Design the main seal between the lid and the pot of a pressure cooker. Everything is measured from the pot's axis and the top of its rim.

- The lid's skirt has an inner radius of 123.5 mm. Its ledge, 9.0 above the rim, is flat from radius 114 to 122.
- The pot's rim is flat from radius 114.5 outward, to 122.5 at six lugs and 118 between them.
- Six lugs on the lid reach in to radius 118.7, with their tops 1.8 below the rim.
- At one place a stop tab, 6.1 wide, slopes in from the skirt: it starts 2.5 above the rim and reaches radius 120.3 at 2.0 below it.
- Between two lugs the skirt has a relief window, 16 wide and from 0.5 to 8.9 above the rim. The seal must hold there at 80 kPa; if the valves fail, it must bulge out through the window from about 200 kPa, until its lower lip leaves the rim and frees the steam.
- The lid turns 30° on the rim in closing, so the seal must press lightly until there is steam.
- It seals 80 kPa at 117 °C.
- If the cook leans on the lid, it may sink 1.5 mm at most.
- It stays in the lifted lid, yet comes out by hand for washing.
- Food contact; 100,000 a year.

A solid ring squeezed tight enough for 80 kPa would make the lid hard to turn. I use two thin lips that open toward the steam. Free, they stand 10.4 mm apart, and the 9.0 mm space squeezes each by 0.7 mm. That is enough to start the seal; then the steam gets between them and presses them onto ledge and rim.

Behind the lips is a solid heel, from 1.1 to 8.8 mm above the rim. It normally touches neither rim nor ledge. If someone leans on the lid, it closes the 1.1 mm below and 0.2 mm above and lands on the pot's lugs, so the lid sinks 1.3 mm. The bevel under its outer edge clears the stop tab by about 0.4 mm.

The heel is 7.7 mm high, so it can pass out through the 8.4 mm relief window. The rim ends at radius 118 there and the lower lip starts at 114.6, so the lip leaves the rim once it has moved out 3.4 mm. The pressure that takes depends on the heel's section and hardness: change neither without need, and prove it on a pot with its valves blocked, behind a screen, before the seal is released.

The outer radius is 123.8 mm, 0.3 mm over the skirt's. The ring springs in, the lid's lugs keep it there, and fingers can pull it out.

The material is silicone of 65 Shore A, for heat and food. It is compression moulded and parted between the lips, which strip off the steel.

The part in CadQuery (millimetres):

```python
"""Gasket. 65 Shore A, drawn free: the ring is oversize for the skirt, and closing squeezes its two lips, which open toward the steam.
The deep heel lands on the pot's lugs when the lid is pressed down."""

import cadquery as cq

WALL = 1.5
RIM_Z = 204.5
LID_R = 125
LEDGE_Z = 215
LIP_SQUEEZE, GASKET_ROOT, GASKET_HEEL, GASKET_OVER = 0.7, 5, (1.1, 8.8), 0.3  # the heel's foot and top above the rim

r, h, s, (foot, top) = LID_R - WALL + GASKET_OVER, LEDGE_Z - WALL - RIM_Z, LIP_SQUEEZE, GASKET_HEEL
outline = (
    cq.Sketch()
    .polygon([(122, foot), (r, foot + 2.5), (r, top), (117.3, top), (115.5, h + s), (114.2, h + s), (114.2, h + s - 1.5), (120.5, GASKET_ROOT),
              (114.6, 1.5 - s), (114.6, -s), (116.4, -s), (118.4, foot), (122, foot)])
    .vertices(cq.selectors.NearestToPointSelector((r, top, 0)))
    .fillet(1.6)
    .reset()
    .vertices(cq.selectors.NearestToPointSelector((120.5, GASKET_ROOT, 0)))
    .fillet(0.6)
    .reset()
)
gasket = cq.Workplane("XZ").placeSketch(outline).revolve(360, (0, 0, 0), (0, 1, 0))

result = gasket
```
